A pillar drill's keyed chuck has to be held in its spindle, and come out again when the owner wants to fit a taper-shank bit. We need the piece that joins the two.

Measure from the spindle's lower face. Above it is a Morse taper 2 socket: 17.780 mm at the mouth, narrowing 0.04995 mm per mm, and 67 mm deep. A cross slot 6.6 mm wide runs from 58 to 86 mm up; it takes the tang, and a drift driven in above that. The chuck's back lies 20 mm below the face. Its B16 socket is 15.733 mm at the mouth, narrows 0.05 mm per mm and is 26 mm deep.

The joint carries 15 N m and 1,000 N of upward thrust, and must run true. Expect hammer blows on the drift, and oil and chips. We build 5,000 machines a year with one in each.

Both sockets hold by taper alone, and drilling thrust pushes both tighter, so one solid piece with two tapers needs no screw. It is turned from C45, hardened against bruising by the drift, and ground on both tapers so that they run true to each other.

- **Tapers:** the Morse cone starts 5 mm below the spindle's face, and the B16 cone runs on 4 mm beyond the chuck's back. So the cones seat before anything else touches. The B16 end is 24 mm long and stops 2 mm short of the socket's floor.
- **Neck:** 15 mm across and 7.5 mm long, thinner than either cone beside it, so the grinding wheel can run out. At 15 N m it sees 16 x 15,000 / (π x 15³) = 23 MPa.
- **Tang:** 6.3 mm thick, with 0.15 mm each side in the slot and 4 mm radii at its root. It ends 75 mm up, which leaves 11 mm of slot for the drift.

CAD program (CadQuery, mm):

```python
"""Arbor."""

import cadquery as cq

PRESS = 0.02
SPINDLE_Z = 1254
MT2_D = 17.78
MT2_TAPER = 0.04995
MT2_CONE = 62
MT2_DEEP = 75
TANG_T = 6.3
TANG_D = 13.5
TANG_R = 4
B16_D, B16_TAPER, B16_L = 15.733, 0.05, 24  # chuck taper B16, ISO 239
CHUCK_Z = 1234


def arbor_profile():
    """From the chuck's end to the tang's: taper B16, neck, Morse taper 2."""
    back, tang = CHUCK_Z - SPINDLE_Z, TANG_D / 2
    shank = lambda z: ((MT2_D + PRESS - MT2_TAPER * z) / 2, z)
    nose = lambda z: ((B16_D + PRESS - B16_TAPER * (back - z)) / 2, z)
    return [(nose(back - B16_L)[0] - 0.7, back - B16_L), nose(back - B16_L + 0.7), nose(back + 4), (7.5, back + 5.5), (7.5, -7), shank(-5), shank(MT2_CONE - 3),
            (tang, MT2_CONE - 2), (tang, MT2_DEEP - 1), (tang - 1, MT2_DEEP)]


profile = arbor_profile()
arbor = (
    cq.Workplane("XZ")
    .polyline([(0, profile[0][1]), *profile, (0, MT2_DEEP)])
    .close()
    .revolve(360, (0, 0), (0, 1))
)
flat = (
    cq.Workplane("YZ")
    .moveTo(TANG_T / 2, MT2_DEEP)
    .lineTo(TANG_T / 2, MT2_CONE - 3 + TANG_R)
    .tangentArcPoint((TANG_T / 2 + TANG_R, MT2_CONE - 3), relative=False)
    .lineTo(MT2_D, MT2_CONE - 3)
    .lineTo(MT2_D, MT2_DEEP)
    .close()
    .extrude(MT2_D, both=True)
)

result = arbor.cut(flat).cut(flat.mirror("XZ"))
```
